- The rotating shell of a small outer-rotor fan motor: holds the magnet, closes its field and drives the impeller.
- Datum: open rim, z = 0, z toward the closed end.
- Ring magnet: 20.35 mm outside, 10 mm long, flush with the rim, glued in. Four poles, about 30 µWb each.
- Stator inside the magnet reaches z = 12.2.
- Bush on the axis: 5.5 mm neck through the closed end, 7.5 mm head outside, edge staked inside.
- Plastic impeller hub, 24.4 mm across at the rim, is moulded over the outside. It must keep at least 1 mm of wall there and must not slip at 5 mN·m.
- Closed end no higher than z = 16.
- Up to 15,800 rpm, humid air, 50 °C.
- 600,000 a year.

Flux sets the wall. Half a pole's 30 µWb passes through it each way. Spread over some 12 mm of height in 0.8 mm sheet, that is 15 / (0.8 × 12) = 1.6 T, which mild steel still carries.

So the cup is DC01 sheet, blanked, drawn, trimmed and pierced, then zinc plated against humid air. The inner corner radius is 1.6 mm, two thicknesses, so that the draw does not tear.

At 22 mm outside it leaves 1.2 mm of plastic at the hub's rim, and its 20.4 mm bore leaves 0.05 mm on diameter for the magnet's glue. It is 14.7 mm tall, so the ceiling clears the stator by 1.7 mm.

The middle hole is 5.5 mm, for the bush. Four 2 mm holes at 6.8 mm radius fill with plastic during moulding. They key the impeller: 5 N·mm / 6.8 mm is only 0.7 N across all four.

The model, in OpenSCAD:

```openscad
// Rotor cup. Its open rim, the brief's z = 0, lies at z = 7.8 here; z runs toward the closed end in both.

$fn = 96;

cup_d = 22;
cup_t = 0.8;
cup_r = 1.6;
cup_z0 = 7.8;
cup_z1 = 22.5;
cup_key_d = 2;
cup_key_r = 6.8;
cup_keys = 4;
bush_neck_d = 5.5;

eps = 0.01;

module cup_solid(r, top, edge_r, bottom = cup_z0) {
    rotate_extrude()
        hull() {
            translate([0, bottom])
                square([r - edge_r, top - bottom]);
            translate([0, bottom])
                square([r, top - edge_r - bottom]);
            translate([r - edge_r, top - edge_r])
                circle(r = edge_r);
        }
}

module cup() {
    difference() {
        cup_solid(cup_d / 2, cup_z1, cup_r + cup_t);
        cup_solid(cup_d / 2 - cup_t, cup_z1 - cup_t, cup_r, cup_z0 - eps);
    }
}

module holes() {
    translate([0, 0, cup_z0])
        linear_extrude(cup_z1 - cup_z0 + 1) {
            circle(d = bush_neck_d);
            for (i = [0 : cup_keys - 1])
                rotate(i * 360 / cup_keys)
                    translate([cup_key_r, 0])
                        circle(d = cup_key_d);
        }
}

difference() {
    cup();
    holes();
}
```
